- Two of these guide the upper ends of two gear shafts in a small servo; 4,000 are needed a year.
- Shaft: hardened and ground steel, 2.5 mm, at up to 850 rpm on one axis and 207 rpm on the other.
- Housing: aluminium, with a blind hole 4.00 mm across and 3.0 mm deep, open downward.
- Thrust: the gear's end face lies 0.3 mm below the hole's mouth and needs 0.1 mm of end play. On the slower axis the gear's wheel must also be kept from rising off its 6 mm seat.
- One hole's mouth lies in a recess 6.6 mm across.
- Worst load: 520 N sideways on the slower axis, for a few seconds at stall; a fifth of that lasting.
- Greased once, at assembly.

The load is high and the speed low, with grease only at assembly, so I choose phosphor bronze, turned and reamed. The bush is 2.5 mm long under its flange, which leaves 0.5 mm at the bottom of the blind hole. Its bearing length is about 2.55 mm, so 520 / (2.5 × 2.55) = 82 MPa at stall and about 16 MPa lasting.

The outside is 4.02 mm, a press of 0.02 mm in the housing. That closes the bore by about 0.01 mm, so it is made 2.52 mm and ends with about 0.01 mm of play on the shaft.

A flange 0.2 mm thick takes the thrust and leaves the 0.1 mm of end play. At 6.4 mm across it overlaps the wheel's 6 mm seat and still drops into the 6.6 mm recess. A chamfer at the tail starts the press, another at the bore leads the shaft in.

CAD program (FreeCAD, mm):

```python
"""Roof bush, drawn upside down: its tail points up in the servo. Origin in the middle of the hole's mouth."""

import FreeCAD as App
import Part
from FreeCAD import Vector

LEAD_IN = 0.2  # chamfer at the tail
STUB_LEAD_IN = 0.15
PIN_D = 2.5
BUSH_BORE = PIN_D + 0.02
BUSH_D = 4
BUSH_PRESS = 0.02
ROOF_BUSH_L = 2.5
BUSH_FLANGE_D = 6.4
BUSH_FLANGE_T = 0.2


def rim(part, x, diameter, z):
    """The circular edge of that diameter about (x, 0), at that height."""
    return [e for e in part.Edges if isinstance(e.Curve, Part.Circle) and abs(2 * e.Curve.Radius - diameter) < 0.001 and (e.Curve.Center - Vector(x, 0, z)).Length < 0.001]


length = ROOF_BUSH_L

bush = Part.makeCylinder((BUSH_D + BUSH_PRESS) / 2, length, Vector(0, 0, -length))
bush = bush.makeChamfer(LEAD_IN, rim(bush, 0, BUSH_D + BUSH_PRESS, -length))
bush = bush.fuse(Part.makeCylinder(BUSH_FLANGE_D / 2, BUSH_FLANGE_T)).removeSplitter()
bush = bush.cut(Part.makeCylinder(BUSH_BORE / 2, length + BUSH_FLANGE_T + 2, Vector(0, 0, -length - 1)))
bush = bush.makeChamfer(STUB_LEAD_IN, rim(bush, 0, BUSH_BORE, BUSH_FLANGE_T))

result = bush
Part.show(result)
```
